- Collects the torque of three planet gears and passes it to the next stage's sun. It has no bearing: it floats. Datum: its rear face, z = 0, plus toward the output.
- Planet pins: three hardened rollers, 4.99 mm across and 9.8 long, on a 25.2 mm circle, 120° apart. They stick out backward.
- Planets on the pins: 6 mm wide, starting 0.1 mm behind the datum.
- Sun: a shank 10.03 mm across and 4 long enters from the front, with a flat 4 mm from the axis.
- A thrust washer, 0.5 mm thick, lies in front; the next stage's planets start at z = 4.7.
- Ring gear round it: tooth tips on 36.68 mm.
- Load: 1.1 N m, or 29 N a pin; up to 750 rpm, in grease.
- 1,500 a year.

With 29 N a pin, one plate is enough: the force acts at most 3.5 mm from its face, end play included, and bends a 5 mm roller with only about 8 MPa. So I use a single disc of 42CrMo4, turned 35 mm across and 4 mm thick. That leaves 0.8 mm to the ring's teeth all round, so it can float, and 0.2 mm of end play beyond the washer.

The three pin holes are reamed to 4.97 mm in one set-up, because their spacing decides how evenly the planets share the load. They grip the rollers by 0.02 mm and leave 2.4 mm of metal outside.

The middle hole is 10 mm with a flat 4 mm from the axis, broached through. The shank presses in by 0.03 mm, and the flat carries the torque even if that grip slips. The rims have 0.3 mm chamfers.

The model, in FreeCAD:

```python
"""First carrier."""

import FreeCAD as App
import Part
from FreeCAD import Vector

EDGE = 0.3  # chamfer of turned edges
MODULE = 0.7
SUN_Z = 18
PLANET_Z = 18
PLANETS = 3
PIN_CIRCLE = MODULE * (SUN_Z + PLANET_Z)
PLANET_ANGLES = [360 / PLANETS * i for i in range(PLANETS)]
PIN_HOLE = 4.97
CARRIER_1_W = 4
CARRIER_D = 35
SHANK_D = 10
SHANK_FLAT = 4


def around(circle, angles):
    """Places on a circle, each with its x pointing outward."""
    out = App.Placement(Vector(circle / 2, 0, 0), App.Rotation())
    return [App.Placement(Vector(), App.Rotation(Vector(0, 0, 1), a)) * out for a in angles]


def rims(shape, *places):
    """The round edges at each (diameter, z)."""
    circles = [e for e in shape.Edges if isinstance(e.Curve, Part.Circle)]
    return [e for e in circles for d, z in places if abs(2 * e.Curve.Radius - d) < 0.001 and (e.Curve.Center - Vector(0, 0, z)).Length < 0.001]


def flatted_hole(d, flat, depth):
    hole = Part.makeCylinder(d / 2, depth)
    return hole.cut(Part.makeBox(d, d, depth, Vector(flat, -d / 2, 0)))


width = CARRIER_1_W
hole = flatted_hole(SHANK_D, SHANK_FLAT, width)

plate = Part.makeCylinder(CARRIER_D / 2, width)
plate = plate.makeChamfer(EDGE, rims(plate, (CARRIER_D, 0), (CARRIER_D, width)))
plate = plate.cut(hole)
for place in around(PIN_CIRCLE, PLANET_ANGLES):
    pin_hole = Part.makeCylinder(PIN_HOLE / 2, width)
    plate = plate.cut(pin_hole.transformed(place.toMatrix()))

result = plate
Part.show(result)
```
